This plate is the frame of a small indoor car; 5,000 are needed a year. From its centre, x to the tail, it takes M3 screws for four motor blocks at x ±30.5 and ±40.5, y ±27.7; for the controller at x −14.5 and 79, y ±45.5; for sensors at (−89.5, ±41.5) and (−120.5, ±19); and for the cell holder at (100.5, −21.5) and (100.5, 14.5). M2 screws hold a camera gimbal at x −73.3 and −41.7, y ±13.8, with 2 mm pegs at (−54, ±14), and a voltmeter at x 89.8 and 117.2, y 43. The gimbal's pan screw, at (−54, 0), is reached from below, and its 4 mm head dips 1 mm into the plate. Tyres of 65 mm turn about x ±56, 11.9 mm below the underside, between y 53.7 and 79.7 on each side; speed discs may rise at (±56, ±24), and leads pass at (38.5, 0) and (0, ±35). Modules of 3 N may be screwed on anywhere, within 290 × 180 mm overall.

The plate reaches 86.5 mm beyond the last screws of its motor blocks, so stiffness decides. I take 2 mm FR4: counting only 60 mm of width, 3 N at the nose bends it 0.8 mm. Acrylic would need almost twice the thickness.

A board shop drills and routes it, so there is no mould to pay for, and an odd outline costs little more than a rectangle. I make it 254 × 142.6 mm and cut it in to 103 mm beside the wheels, which leaves 2.2 mm to the tyres. A 37 mm tab between them brings back the full width.

Holes are 3.2 mm for M3 and 2.2 mm for M2 and the pegs. Those for the motor blocks are 3.1 mm, since their play would set the wheels askew. Another 45 M3 holes take modules. Cross-shaped openings leave room for the discs, and leads pass through 12 and 7 mm holes. Inside corners have a radius of 0.6 mm for the router's cutter.

CAD program (CadQuery, mm):

```python
"""Chassis plate."""

import cadquery as cq

AXLE_X = 56
DECK_T = 2
NOSE_X, NOSE_Y = 127, 22
BOW = (118.5, 50)  # a point on the arc from nose to wing
WING_X = (92, 103)
PLATE_Y = 71.3
WAIST_Y = 51.5
TAB_X = 18.5
ROUTER_R = 0.6  # inside corners
M3_CLEAR, M2_CLEAR = 3.2, 2.2
MOUNT_HOLE = 3.1  # a close fit on the mounts' screws keeps the wheels straight
WING_HOLES = [(98, 67.5), (105.5, 57.5), (113.5, 48), (6.5, 67.5), (7.5, 47), (14, 34.5), (38, 19)]  # in all four quarters
NOSE_HOLES = [(-120.5, 25), (-103, 28.5), (-95.5, 43.5), (-89, 48), (-75, 19), (-68.5, 21.5), (-69.5, 47.5), (0, 59.5)]  # on both sides
LARGE_HOLES = [(-120.5, 0, 3.2), (-120.5, 9.3, 4.5), (-120.5, -9.3, 4.5), (-97.5, 0, 5), (-38.5, 0, 12)]  # x, y, diameter
SENSOR_WIRE_HOLE = (38.5, 0, 12)
PAN_SCREW_HOLE = 6  # lets a driver reach the pan servo's screw
MOTOR_WIRE_HOLE = (35, 7)  # y, diameter
SERVO_WINDOW = (-87, -7, 13, 24.5)  # x, y, length, width; for an ultrasonic gimbal's SG90
PLATE_SLOTS = [(-113.8, 0, 3.5, 45), (-85, 14.8, 16, 3.5), (-29.5, 0, 3, 25), (99.5, -45, 19, 6)]
SLANT_SLOT = [(-118.5, 28), (-99.5, 46.5), (-99.5, 51), (-118.5, 32.5)]
DISC_SLOT_Y = 24  # crosses for speed discs, which this version doesn't have
DISC_SLOT = ((19.5, 5.5), (6.5, 13))
BOX_Y = 30.7  # the gearboxes' inner face, on which the motor blocks lie, from the car's middle
BOLT_X = -20.5
MOUNT_T = 6
MOUNT_PITCH = 10
EAR_PITCH = 27.8
PAN_X = -54
BASE_X = -3.5
BASE_PITCH = (31.6, 27.6)
BASE_PEGS = [(0, -14), (0, 14)]
POSTS = [(x, y) for x in (-14.5, 79) for y in (-45.5, 45.5)]
OBSTACLE_AT = (-89.5, 41.5)
LINE_AT = (-120.5, 19)
HOLDER_AT = (100.5, -3.5)
HOLDER_HOLES = [(-18, 0), (18, 0)]  # between the cells, so that no screw lies under one
METER_AT = (103.5, 43)
METER_PITCH = 27.4
CORNERS = [(-1, -1), (-1, 1), (1, -1), (1, 1)]  # front left, front right, rear left, rear right
MOUNT_SCREWS = [(u * (AXLE_X + BOLT_X + k * MOUNT_PITCH / 2), v * (BOX_Y - MOUNT_T / 2)) for u, v in CORNERS for k in (-1, 1)]
BASE_SCREWS = [(PAN_X + BASE_X + u * BASE_PITCH[0] / 2, v * BASE_PITCH[1] / 2) for u, v in CORNERS]
SENSOR_POSTS = [(x, side * y) for x, y in (OBSTACLE_AT, LINE_AT) for side in (-1, 1)]
HOLDER_SCREWS = [(HOLDER_AT[0] - y, HOLDER_AT[1] + x) for x, y in HOLDER_HOLES]
METER_POSTS = [(METER_AT[0] + k * METER_PITCH / 2, METER_AT[1]) for k in (-1, 1)]


def plate_holes():
    """x, y and diameter of each drilled hole."""
    m3 = [(u * x, v * y) for x, y in WING_HOLES for u, v in CORNERS] + [(x, v * y) for x, y in NOSE_HOLES for v in (-1, 1)]
    m3 += POSTS + SENSOR_POSTS + HOLDER_SCREWS
    m2 = BASE_SCREWS + [(PAN_X + x, y) for x, y in BASE_PEGS] + METER_POSTS + [(SERVO_WINDOW[0], SERVO_WINDOW[1] + k * (EAR_PITCH + 0.6) / 2) for k in (-1, 1)]
    wires = [(0, k * MOTOR_WIRE_HOLE[0], MOTOR_WIRE_HOLE[1]) for k in (-1, 1)]
    mounts = [(*p, MOUNT_HOLE) for p in MOUNT_SCREWS]
    return [(*p, M3_CLEAR) for p in m3] + [(*p, M2_CLEAR) for p in m2] + LARGE_HOLES + wires + mounts + [SENSOR_WIRE_HOLE, (PAN_X, 0, PAN_SCREW_HOLE)]


def plate_outline():
    """All that is routed: the outline, windows and slots."""
    outline = (
        cq.Workplane("XY")
        .polyline([(NOSE_X, NOSE_Y), (NOSE_X, 0), (0, 0), (0, PLATE_Y), (TAB_X, PLATE_Y), (TAB_X, WAIST_Y), (WING_X[0], WAIST_Y), (WING_X[0], PLATE_Y), (WING_X[1], PLATE_Y)])
        .threePointArc(BOW, (NOSE_X, NOSE_Y))
        .close()
        .extrude(DECK_T)
        .mirror("YZ", union=True)
    )
    outline = outline.cut(cq.Workplane("XY").polyline(SLANT_SLOT).close().extrude(DECK_T))
    for length, width in DISC_SLOT:
        slots = cq.Workplane("XY").pushPoints([(-AXLE_X, DISC_SLOT_Y), (AXLE_X, DISC_SLOT_Y)]).rect(length, width).extrude(DECK_T)
        outline = outline.cut(slots)
    outline = outline.mirror("XZ", union=True)
    for x, y, length, width in (SERVO_WINDOW, *PLATE_SLOTS):
        outline = outline.cut(cq.Workplane("XY").center(x, y).rect(length, width).extrude(DECK_T))
    return outline.edges("|Z").filter(lambda e: abs(e.Center().x) < NOSE_X - 1).fillet(ROUTER_R)


plate = plate_outline()
for size in sorted({d for _, _, d in plate_holes()}):
    points = [(x, y) for x, y, d in plate_holes() if d == size]
    plate = plate.cut(cq.Workplane("XY").pushPoints(points).circle(size / 2).extrude(DECK_T))

result = plate
```
